- Fixed axle for an idler gear in a small motor drive.
- The frame's wall is 4 mm thick, with an M3 × 0.5 thread right through it. Datum: the wall's outer face.
- The gear is acetal, with a 4.0 mm bore and 5.0 mm long. It must turn freely with 0.2 mm of end play, and must not come off.
- Its two meshes push the same way: 6 N together, 3.1 mm from the datum, at 1,870 rpm.
- The gear goes on with the axle, from outside, and comes off for service with a common hand tool.
- 100 a year.

Axle, retainer and fastener can be one turned piece, so the gear needs no clip or washer.

The journal is 3.92 mm across, for 0.08 mm of play in the acetal bore. It is 5.2 mm long, 0.2 mm more than the gear. Its end seats on the wall, so tightening cannot pinch the gear. A 6 mm head, 1.6 mm high, holds the gear on.

The M3 end is 4 mm long, flush with the wall's far side. The drive runs both ways, and the gear's drag could work the stud loose, so the thread is set in low-strength thread lock, which a screwdriver still undoes. A relief groove 2.2 mm across lets the shoulder seat squarely. That is the weakest section, and it runs 1.1 mm into the wall: 6 N × 4.2 mm = 25 N mm gives 24 MPa, even if the seat gave no help. Stainless 303 is chosen for turning and a clean running surface. A slot 1 mm wide and 0.8 mm deep takes a screwdriver.

The model, in build123d:

```python
"""Idler stud."""

from build123d import *

SLOT_W = 1
END_PLAY = 0.2
RUN = 0.04
LEAD_IN = 0.3
FLOOR_X = (-81.5, -3)
MOTOR_SEAT = -77.5
FACE = 4
GEAR_X = -82.6
STUD_D = 4
STUD_THREAD = 3
STUD_RELIEF = (2.2, 1.1)
STUD_HEAD = 6
STUD_HEAD_T = 1.6
STUD_SLOT = 0.8
WALL_T = MOTOR_SEAT - FLOOR_X[0]
STUD_L = FLOOR_X[0] - GEAR_X + FACE + END_PLAY / 2
ON_FLOOR = (Align.CENTER, Align.CENTER, Align.MIN)


def turned(profile):
    """The half section of a round piece about Z, from points (radius, z)."""
    return Face(Wire.make_polygon([(r, 0, z) for r, z in profile]))


STUD_SHANK = [(0, -WALL_T), (STUD_THREAD / 2 - LEAD_IN, -WALL_T), (STUD_THREAD / 2, LEAD_IN - WALL_T), (STUD_THREAD / 2, -STUD_RELIEF[1]), (STUD_RELIEF[0] / 2, -STUD_RELIEF[1]),
              (STUD_RELIEF[0] / 2, 0), (STUD_D / 2 - RUN, 0), (STUD_D / 2 - RUN, STUD_L)]

head, top = STUD_HEAD / 2, STUD_L + STUD_HEAD_T
with BuildPart() as stud:
    revolve(turned(STUD_SHANK + [(head, STUD_L), (head, top - LEAD_IN), (head - LEAD_IN, top), (0, top)]), Axis.Z)
    with Locations((0, 0, top - STUD_SLOT)):
        Box(2 * STUD_HEAD, SLOT_W, STUD_SLOT, align=ON_FLOOR, mode=Mode.SUBTRACT)

result = stud.part
```
